The short-circuit setting of a circuit breaker is changed with a screwdriver from the front, through a dial that turns 60° either way and must slide a bar 6.06 mm either way. Taking the dial's axis on the bar's front face as datum, the bar is 2.5 mm thick with an upright slot 4.2 mm wide, from 1.5 to 9.7 mm above the axis, and pushes back with about 23 N; the panel in front has a bore narrowing from 8.35 mm at 3.1 mm to 8.1 mm at its face, 15.5 mm in front, where the scale lies 6 to 9 mm from the axis. A spring of 18 mm outside diameter, 20 mm free length and 4.5 N/mm bears on the panel 13.2 mm in front and has to hold the setting by friction; we need 10,000 dials a year.

A slide of 6.06 mm for 60° of turn asks for a crank of 6.06 / sin 60° = 7 mm. So a 4 mm pin stands 7 mm off the axis at the back of the disc. It is 2.2 mm long and stays within the 2.5 mm bar. At 60° either way it meets the lower end of the slot, which stops the dial without any extra part.

The disc is 22 mm across, to carry the 18 mm spring and the pin, and 2.5 mm thick. That leaves the spring 10.7 mm, so it presses with 9.3 x 4.5 = 42 N. The bar can turn the dial with 23 x 7 = 161 N·mm before friction; whether the spring's friction holds this is to be tested.

I injection mould the dial in glass-filled PBT, which is stiff enough for the small crank pin. The shaft tapers from 8.1 to 7.9 mm, like its bore, and is cored from behind to keep the wall near 2.3 mm. Its screwdriver slot runs out at one side only, so it also points to the scale.

The part in build123d (millimetres):

```python
"""Dial."""

from build123d import *

DRAFT, SKIN, PLAY = 0.5, 2.5, 0.2
DECK = 104
FIELD = 120
CRANK = 7
CRANK_PIN = 4
DIAL_R = 11
BAR_FLOOR = DECK - SKIN - PLAY
DIAL_SEAT = BAR_FLOOR + SKIN
CUT = Mode.SUBTRACT
ON_FLOOR = (Align.CENTER, Align.CENTER, Align.MIN)


def span(size, inset=0):
    low, high = sorted(size) if isinstance(size, tuple) else (-size, size)
    return low + inset, high - inset


def patch(xs, ys, mode=Mode.ADD, at=(0,)):
    (x0, x1), (y0, y1) = span(xs), span(ys)
    with Locations(*[(x + x0, y0) for x in at]):
        Rectangle(x1 - x0, y1 - y0, align=Align.MIN, mode=mode)


def discs(diameter, points, mode=Mode.ADD):
    with Locations(*points):
        Circle(diameter / 2, mode=mode)


def block(xs, us, d0, d1, mode=Mode.ADD, at=(0,)):
    with BuildSketch(mode=Mode.PRIVATE) as plan:
        patch(xs, us, at=at)
    drafted(plan, d0, d1, mode)


def boss(diameter, points, d0, d1, mode=Mode.ADD):
    with BuildSketch(mode=Mode.PRIVATE) as plan:
        discs(diameter, points)
    drafted(plan, d0, d1, mode)


def drafted(plan, d0, d1, mode=Mode.ADD, plane=Plane.XY, draft=DRAFT):
    """Pads or pockets that narrow by the draft from d0 to d1."""
    pads = [Solid.extrude_taper(face, (0, 0, abs(d1 - d0)), draft) for face in plan.sketch.faces()]
    add([plane.offset(d0) * (pad if d1 > d0 else pad.mirror(Plane.XY)) for pad in pads], mode=mode)


def bore(diameter, points, d0, d1, plane=Plane.XY, mode=CUT):
    with BuildSketch(plane.offset(d0), mode=Mode.PRIVATE) as plan:
        discs(diameter, points)
    extrude(plan.sketch, d1 - d0, mode=mode)


height = FIELD - DIAL_SEAT
with BuildPart() as dial:
    Cylinder(DIAL_R, SKIN, align=ON_FLOOR)
    boss(8.1, [(0, 0)], SKIN, height)
    boss(3.6, [(0, 0)], 0, height - 5, CUT)
    bore(CRANK_PIN, [(0, CRANK)], 0, -2.2, mode=Mode.ADD)
    block(0.6, (-2.2, 5), height, height - 2.5, CUT)

result = dial.part
```
